- Front wall of a robot's axle box, with an opening that a removable cover shuts.
- Datum: the axle's rocking axis, which runs fore and aft through the wall.
- Box, welded from titanium grade 2: side walls 8 mm thick with outer faces at ±121 mm; roof's upper face 74 mm up; the floor meets the wall 51 mm down.
- Six M8 cap screws, heads 13 mm across, on a 46 mm circle round the axis, two of them level with it, are put in and tightened from the front, through the opening.
- Two lashing loops of 8 mm rod end on the wall's front face, at ±115 mm, 16 mm up. Allow 1.6 kN on each.
- The cover comes off for service, in mud and rain, with ordinary hand tools.
- 80 a year.

The wall closes a titanium box by welding, so it is titanium grade 2 as well: a 5 mm plate, 242 × 125 mm, cut by laser.

The window has to let six screw heads through. They reach about 30 mm to each side of the axis and 26 mm up and down. The opening runs from 28 mm below to 37 mm above, and 76 mm to each side, which leaves room for a hand tool at the sides. Its corners are rounded to 10 mm.

Beside the window 45 mm of plate remain. The lashing loops land there, right in front of the 8 mm side walls, so their pull goes into the walls and doesn't bend the plate.

Eight M5 threads round the window hold the cover: three above, three below and one at each side. The plate's 5 mm gives each a full diameter of thread, with no nuts to lose inside.

The model, in CadQuery:

```python
"""Nose frame. x runs across, y up from the ground and z forward from the wall's back; the rocking axis is at x = 0, y = 235."""

import cadquery as cq


def pair(x, y=0):
    return [(-x, y), (x, y)]


HULL_T = 5
BOX_Y = 121
BOX_TOP = 309
BOX_CHIN = 184
NOSE_BOLTS = [(y, z) for y in (-59, 0, 59) for z in (198, 281)] + pair(86, 245)


def panel(x0, x1, y0, y1):
    return (
        cq.Workplane("XY")
        .moveTo((x0 + x1) / 2, (y0 + y1) / 2)
        .rect(x1 - x0, y1 - y0)
        .extrude(HULL_T)
    )


window = panel(-76, 76, 207, 272).edges("|Z").fillet(10)

result = (
    panel(-BOX_Y, BOX_Y, BOX_CHIN, BOX_TOP)
    .cut(window)
    .faces(">Z")
    .workplane(origin=(0, 0, HULL_T))
    .pushPoints(NOSE_BOLTS)
    .hole(5)
)
```
